This part carries the 96 wells of a disposable PCR plate and gives the plate its outline. Heights are from the base, positions from the footprint's centre.

- Footprint 127.76 x 85.48 mm, flange 2.41 high.
- Wells, 12 x 8 at 9 mm, are moulded into it afterwards. Each has a 7.8 mm collar at 15.7, a 6.4 mm neck widening 2° downwards, and a 7.2 mm shoulder from 14.65 to 14.2 whose seat dips 0.15 towards the neck.
- Well points hang to 1.3 and rims stand at 16.2; they mustn't touch in a stack.
- A cycler block, 111 x 75, rises inside to 10.9.
- Robots squeeze the long sides with 15 N; 0.5 mm of give at most. Locating fingers, 4 mm wide, enter each side by 1 mm at ±27, between 11 and 15 up.

Corner H1, front left, must be recognisable. It sees 121 °C. We need 2,000,000 a year.

It must stay stiff at 121 °C, so I choose PC, which holds to about 145 °C, injection moulded through one central gate. The gate's dimple is 0.3 mm deep, so its mark stays below the deck's face.

The wells fix a 1.5 mm deck. Ribs 1.15 mm thick stiffen it and end at 11.5, 0.6 above the block. They continue down the 1.2 mm skirt as legs, which back the walls against the grippers and leave 117.5 x 75.5 mm for the block.

The legs stop at 0.6 and stand on the next plate's deck, which holds the points 0.2 mm above its rims. A rebate in the foot, 124.96 x 82.68, drops round that 124 x 81.8 deck.

The finger windows are 4.8 mm wide and cut through the wall from above; with 1° of draft on the skirt and holes that open downwards, the mould needs no slides. The skirt is cut at H1, while the flange stays round.

The model, in FreeCAD:

```python
"""Frame."""

import FreeCAD as App
import Part
from FreeCAD import Vector
from math import radians, sqrt, tan

LENGTH, WIDTH, FOOT_R, FOOT_H = 127.76, 85.48, 3.2, 2.41
FOOT_EDGE_R = 0.8
FOOT_WALL = 1.4  # leaves a rebate that goes round the next plate's deck in a stack
STACK_Z = 0.6  # the ribs' legs stand on that deck, which keeps the wells 0.2 above its rims, clear of a film or foil
DECK_L, DECK_W, DECK_Z, DECK_R = 124, 81.8, 15.7, 1.5
CUT_CORNER = 5  # at well H1
DRAFT, EDGE_R = 1, 0.3
DECK_T, WALL = 1.5, 1.2
RIB_T, LEG_T = 1.15, 1.35  # at the root; both end 1.1 thick
RIB_DRAFT, LEG_TAPER = 0.5, 8
RIB_DEPTH = 4.2  # from the deck's top
BLOCK_L, BLOCK_W = 117.5, 75.5  # room between the legs, over the 111 x 75 inside of an SBS plate
WINDOW_AT, WINDOW_W, WINDOW_H, WINDOW_DRAFT = 27, 4.8, 5.5, 3
WINDOW_IN = 1.5
DIMPLE_D, DIMPLE_H, DIMPLE_DRAFT = 2, 0.3, 20
GATE_MARK_H = 0.1
GATE_D = 1.3
COLUMNS, ROWS, PITCH = 12, 8, 9
HOLE_D = 6.4
HOLE_DRAFT = 2
SHOULDER_D, SHOULDER_H = 7.2, 0.45  # grips the deck from below, in a counterbore
DOVETAIL = 0.15  # slope of the shoulder's seat: as the well shrinks, it draws itself tight and central
GRID = [Vector((i - (COLUMNS - 1) / 2) * PITCH, (j - (ROWS - 1) / 2) * PITCH, 0)
        for i in range(COLUMNS) for j in range(ROWS)]


def outline(centres, radius, z):
    """A closed outline with its corners rounded about the given centres, which run anticlockwise."""
    up, lift = Vector(0, 0, 1), Vector(0, 0, z)
    edges = []
    for before, at, after in zip(centres[-1:] + centres[:-1], centres, centres[1:] + centres[:1]):
        start = (at - before).cross(up).normalize() * radius
        end = (after - at).cross(up).normalize() * radius
        middle = (start + end).normalize() * radius
        edges.append(Part.Arc(at + lift + start, at + lift + middle, at + lift + end).toShape())
        edges.append(Part.LineSegment(at + lift + end, after + lift + end).toShape())
    return Part.Wire(edges)


def rounded_body(centres, radius, z, height, edge_r):
    """A drafted body with rounded corners and a rounded top edge."""
    top_r = radius - height * tan(radians(DRAFT))
    body = Part.makeLoft([outline(centres, radius, z), outline(centres, top_r, z + height)], True, True)
    return body.makeFillet(edge_r, [e for e in body.Edges if e.BoundBox.ZMin > z + height - 0.01])


def drafted_box(centre, length, width, height, draft):
    """A box that narrows from its centred root, upward or, with a negative height, downward."""
    shrink = abs(height) * tan(radians(draft))
    wires = []
    for x, y, z in ((length / 2, width / 2, 0), (length / 2 - shrink, width / 2 - shrink, height)):
        corners = [Vector(-x, -y, z), Vector(x, -y, z), Vector(x, y, z), Vector(-x, y, z), Vector(-x, -y, z)]
        wires.append(Part.makePolygon([centre + corner for corner in corners]))
    return Part.makeLoft(wires, True, True)


def shell(foot_wall=0, wall=0, deck_t=0, foot_edge_r=FOOT_EDGE_R):
    """Foot and skirt as one drafted body: the frame's outside or, less its walls, its hollow."""
    step_z = FOOT_H - wall
    grow = (DECK_Z - step_z) * tan(radians(DRAFT)) - wall
    x, y = DECK_L / 2 - DECK_R, DECK_W / 2 - DECK_R
    cut = CUT_CORNER - DECK_R * (2 - sqrt(2))
    centres = [Vector(cut - x, -y, 0), Vector(x, -y, 0), Vector(x, y, 0), Vector(-x, y, 0), Vector(-x, cut - y, 0)]
    skirt = rounded_body(centres, DECK_R + grow, step_z, DECK_Z - deck_t - step_z, EDGE_R)
    x, y = LENGTH / 2 - FOOT_R, WIDTH / 2 - FOOT_R
    centres = [Vector(-x, -y, 0), Vector(x, -y, 0), Vector(x, y, 0), Vector(-x, y, 0)]
    foot = rounded_body(centres, FOOT_R - foot_wall, 0, step_z, foot_edge_r)
    body = foot.fuse(skirt).removeSplitter()
    if not wall:  # root of the skirt
        step = [f for f in body.Faces if len(f.Wires) == 2][0]
        root = min(step.Wires, key=lambda wire: wire.Length)
        body = body.makeFillet(EDGE_R, root.Edges)
    return body


def blades(thickness, depth):
    """A drafted blade under the deck beside each column and each second row; those in line with a window end at the outer rows."""
    root_z = DECK_Z - DECK_T
    lattice = []
    for i in range(ROWS // 2 + 1):  # along the rows
        y = (i - ROWS / 4) * 2 * PITCH
        lattice.append(drafted_box(Vector(0, y, root_z), LENGTH, thickness, DECK_T - depth, RIB_DRAFT))
    for i in range(COLUMNS + 1):  # along the columns
        x = (i - COLUMNS / 2) * PITCH
        length = ROWS * PITCH if abs(x) == WINDOW_AT else WIDTH
        lattice.append(drafted_box(Vector(x, 0, root_z), thickness, length, DECK_T - depth, RIB_DRAFT))
    return lattice[0].multiFuse(lattice[1:]).removeSplitter()


def ribs():
    """The ribs under the deck and their legs on the skirt."""
    legs, lattice = blades(LEG_T, DECK_Z - STACK_Z), blades(RIB_T, RIB_DEPTH)
    spread = 2 * (DECK_Z - RIB_DEPTH) * tan(radians(LEG_TAPER))
    # room for the block
    block = drafted_box(Vector(0, 0, 0), BLOCK_L + spread, BLOCK_W + spread, DECK_Z, LEG_TAPER)
    return legs.cut(block).fuse(lattice).removeSplitter()


def hollow():
    # The underside is open, so that a cycler's block reaches the wells
    return shell(FOOT_WALL, WALL, DECK_T, EDGE_R).cut(ribs())


def windows():
    """The eight plugs that break the deck's edge."""
    plugs = []
    for i in (-1, 1):
        for j in (-1, 1):
            plugs.append(drafted_box(Vector(i * WINDOW_AT, j * DECK_W / 2, DECK_Z),
                                     WINDOW_W, 2 * WINDOW_IN, -WINDOW_H, WINDOW_DRAFT))
            plugs.append(drafted_box(Vector(i * DECK_L / 2, j * WINDOW_AT, DECK_Z),
                                     2 * WINDOW_IN, WINDOW_W, -WINDOW_H, WINDOW_DRAFT))
    return [plug.makeFillet(EDGE_R, [e for e in plug.Edges if e.CenterOfMass.z < DECK_Z - WINDOW_H + 0.01
                                     and e.Length < 2 * WINDOW_IN]) for plug in plugs]


def hole():
    """What a well fills of the deck: a drafted hole and its dovetailed counterbore, which open downward."""
    lean, seat_z = tan(radians(HOLE_DRAFT)), SHOULDER_H - DECK_T
    profile = Part.makePolygon([Vector(x, 0, z) for x, z in (
        (0, 0), (0, -DECK_T), (SHOULDER_D / 2 + SHOULDER_H * lean, -DECK_T), (SHOULDER_D / 2, seat_z),
        (HOLE_D / 2 + (DOVETAIL - seat_z) * lean, seat_z - DOVETAIL), (HOLE_D / 2, 0), (0, 0))])
    return Part.Face(profile).revolve(Vector(0, 0, 0), Vector(0, 0, 1), 360)


outside, inside, plugs, seat = shell(), hollow(), windows(), hole()
frame = outside.cut(inside).cut(plugs)
frame = frame.cut([seat.translated(place + Vector(0, 0, DECK_Z)) for place in GRID])  # holes for the wells
dimple_z = DECK_Z - DIMPLE_H
dimple = Part.makeCone(DIMPLE_D / 2 - DIMPLE_H * tan(radians(DIMPLE_DRAFT)), DIMPLE_D / 2, DIMPLE_H,
                       Vector(0, 0, dimple_z))  # gate dimple
gate_mark = Part.makeCylinder(GATE_D / 2, GATE_MARK_H, Vector(0, 0, dimple_z))  # gate mark
frame = frame.cut(dimple).fuse(gate_mark).removeSplitter()

result = frame
Part.show(result)
```
